At the shoulder and the elbow of a robot, a fixed nose must stop the turning link when the controller fails. The part sits in a milled slot 20.1 mm wide with 5.5 mm corner radii, 10 mm deep at the shoulder and 8 at the elbow. From the first M8 thread in the slot's floor, a second lies 22 mm ahead, the slot's closed end 12 mm behind, and its open end 39 mm ahead at the shoulder and 40 at the elbow. Nylon plugs on the turning link strike sideways from either side, centred 49 mm ahead and 10 mm above the floor: Ø14 with 26 kN at the shoulder, Ø10 with 13 kN at the elbow. The turning link itself sweeps past at most as high as the slot's floor, but from 58 mm ahead on it stands higher. One shape should serve both joints, 2,000 a year.

Two M8 screws can't carry 26 kN sideways, so the slot's walls must. The block is 20 mm wide, 0.1 under the slot, and the screws only hold it in. Its rear corners have 6 mm radii and clear those of the slot.

It is 67 mm long and 18 mm thick, and ends 2 mm short of the turning link's side. From 40 mm on, the underside is cut back by 2 mm to clear the turning link. That leaves a side face 16 × 16 mm, which takes the whole Ø14 plug.

At the slot's mouth the blow bends the nose with 26 kN × 10 mm = 260 N m, and 1 mm further, where the underside is cut back, with 234 N m. On the section there, 16 mm thick and 20 wide, this is 219 MPa, the most in the nose. C45 hardened and tempered to 36 HRC bears it without a dent, so the block outlasts the plugs.

Both pieces are milled from square bar in two set-ups and blackened. Counterbores 4 mm deep half sink the screw heads.

The part in CadQuery (millimetres):

```python
"""Stop block."""

import cadquery as cq

CLEAR = {3: 3.4, 4: 4.5, 5: 5.5, 6: 6.6, 8: 9, 10: 11, 14: 15.5, 16: 17.5}  # ISO 273, medium
STOP_W, STOP_T, STOP_PITCH, STOP_TAIL, STOP_NOSE = 20, 18, 22, 11, 56  # blocks at J2 and J3, each sunk in a close slot
STOP_STEP = (40, 2)
STOP_SINK = (14, 4)

step = (
    cq.Workplane("XY", origin=(STOP_STEP[0], 0, 0))
    .box(STOP_NOSE, STOP_W, STOP_STEP[1], centered=(False, True, False))
)

block = (
    cq.Workplane("XY", origin=(-STOP_TAIL, 0, 0))
    .box(STOP_TAIL + STOP_NOSE, STOP_W, STOP_T, centered=(False, True, False))
    .edges("|Z and <X")
    .fillet(6)
    .cut(step)
    .faces(">Z")
    .workplane(origin=(0, 0, STOP_T))
    .pushPoints([(0, 0), (STOP_PITCH, 0)])
    .cboreHole(CLEAR[8], *STOP_SINK)
)

result = block
```
